- Holds the magnets of an outrunner motor and closes their magnetic circuit.
- 42 magnets, 390 g in all, form a ring of 145.36 mm outside diameter from z = 12 to 54 mm, measured from the motor's mounting face. They are bonded in.
- The mean field in the air gap is 0.8 T, and a pole is 10.6 mm wide.
- It hangs from an aluminium cap whose rim is 145.48 mm across from z = 54.5 to 64. The rim has four radial M3 threads at z = 59.25, at 22.5° and every 90°.
- Screw heads below reach z = 6. A fixed housing leaves 78 mm of radius round the lower end.
- Speed 2,700 rpm, torque 69 N m peak. Rain passes through the motor; air of -20 to 50 °C.
- Yearly need: 320.

The magnetic circuit rules out aluminium. Half a pole's flux turns through the wall on each side, so a 3.3 mm wall carries 0.8 × 10.6 / 2 / 3.3 = 1.3 T, which mild steel takes without saturating. That wall gives 152 mm outside, 2 mm inside the housing.

The magnets press outward on the band. At 2,700 rpm they add about 2 MPa of hoop stress. The shrink fit on the cap adds at most 210,000 × 0.08 / 145.4 = 116 MPa at 20 °C, half of what S235 bears. A hot motor tightens the fit further, because aluminium grows more than steel, so the hot fit is to be tested. The magnets need no sleeve of their own.

I turn inside and outside in one chucking from tube, because runout would unbalance the rotor. One plain bore of 145.40 mm serves both neighbours: it leaves the magnets 0.02 mm a side for adhesive and is 0.08 mm tight on the cap's rim. The band goes on warm.

Four countersunk M3 holes, with heads below the surface, back up the shrink fit. The band runs from z = 9 to 64 and is painted, with its fits masked.

CAD program (build123d, mm):

```python
"""Rotor band."""

import math
from build123d import *

CLEAR = {3: 3.4, 4: 4.5, 5: 5.5, 6: 6.6, 8: 8.4, 10: 10.2, 12: 13}
FLAT_HEAD, SINK = 2.24, 0.2  # ISO 10642 heads, in diameters, and how far they lie under the face
STACK_Z = 12
STACK_H = 42
BASE_H = STACK_Z + STACK_H
STATOR_D = 138
AIR_GAP = 0.7
MAGNET_T = 3
BELL_D, BAND_Z = 152, (9, 64)
BAND_BORE = STATOR_D + 2 * (AIR_GAP + MAGNET_T)
RIM_T = 5
RIM_SCREWS = 4
VENTS = 8


def polar(r, angle):
    return r * math.cos(math.radians(angle)), r * math.sin(math.radians(angle))


def half_section(points):
    """The half section (r, z) of a turned piece."""
    with BuildSketch(Plane.XZ) as section:
        Polygon(*points, align=None)
    return section.sketch


def countersink(d):
    """Diameter of the seat of a countersunk screw."""
    return FLAT_HEAD * d + 2 * SINK


BAND_INSIDE = [(BAND_BORE / 2 + 0.5, BAND_Z[1]), (BAND_BORE / 2, BAND_Z[1] - 0.5), (BAND_BORE / 2, BAND_Z[0] + 0.5), (BAND_BORE / 2 + 0.5, BAND_Z[0])]
RIM_Z = BASE_H + 0.5


def round_the_bell(r):
    """The planes of the band's screws at radius r, each under a rib of the cap."""
    return [Plane((*polar(r, angle), (RIM_Z + BAND_Z[1]) / 2), z_dir=(*polar(1, angle), 0)) for angle in (180 / VENTS + 360 * k / RIM_SCREWS for k in range(RIM_SCREWS))]


with BuildPart() as band:
    revolve(half_section([(BELL_D / 2, BAND_Z[0]), (BELL_D / 2, BAND_Z[1]), *BAND_INSIDE]), Axis.Z)
    with Locations(*round_the_bell(BELL_D / 2)):
        CounterSinkHole(CLEAR[3] / 2, countersink(3) / 2, RIM_T, counter_sink_angle=90)

result = band.part
```
